At each end of a spring-centred valve spool, a washer passes the spring's force to the housing while the spool is in the middle, and to the spool once it shifts. It rides on the spool's 5 mm stem, between a 9.5 mm shoulder and a spring of 12 mm outside diameter and 1.1 mm wire, and comes home across the mouth of the spool bore, which is chamfered to 12.8 mm; the spool lifts it 3 mm from that seat, into a 16 mm pocket whose floor lies 4.5 mm from the seat, while the spring force rises from 15 to 27 N. Oil at -20 to 70 °C must pass even when the washer is seated, it lands up to 10,000 times an hour, and 100,000 are needed a year.

This washer is a flat piece that is struck thousands of times an hour, so it is stamped from C45, hardened to 45 HRC and blackened.

The outside diameter of 14.5 mm overlaps the chamfered bore mouth by 0.85 mm. The 5.4 mm hole lets it shift 0.2 mm on the stem, so it can't slip into the bore, and it still clears the 16 mm pocket.

Seated, a plain disc would all but shut off the space behind it. Four notches of 4.5 mm diameter, centred 7 mm out, let the oil through. They reach in to a radius of 4.75 mm, which is just the edge of the spool's 9.5 mm shoulder, so the shoulder keeps almost its full ring of contact. The tabs between the notches carry the spring on one side and rest on the housing on the other.

At 1 mm thick, the lifted washer stops 0.5 mm short of the pocket's floor.

The part in build123d (millimetres):

```python
"""Spring washer."""

from build123d import *

WASHER_D, WASHER_BORE, WASHER_T, WASHER_NOTCH_D, WASHER_NOTCH_R, WASHER_NOTCHES = 14.5, 5.4, 1, 4.5, 7, 4

with BuildPart() as washer:
    with BuildSketch():
        Circle(WASHER_D / 2)
        Circle(WASHER_BORE / 2, mode=Mode.SUBTRACT)
        with PolarLocations(WASHER_NOTCH_R, WASHER_NOTCHES, start_angle=45):  # oil passes here
            Circle(WASHER_NOTCH_D / 2, mode=Mode.SUBTRACT)
    extrude(amount=WASHER_T)

result = washer.part
```
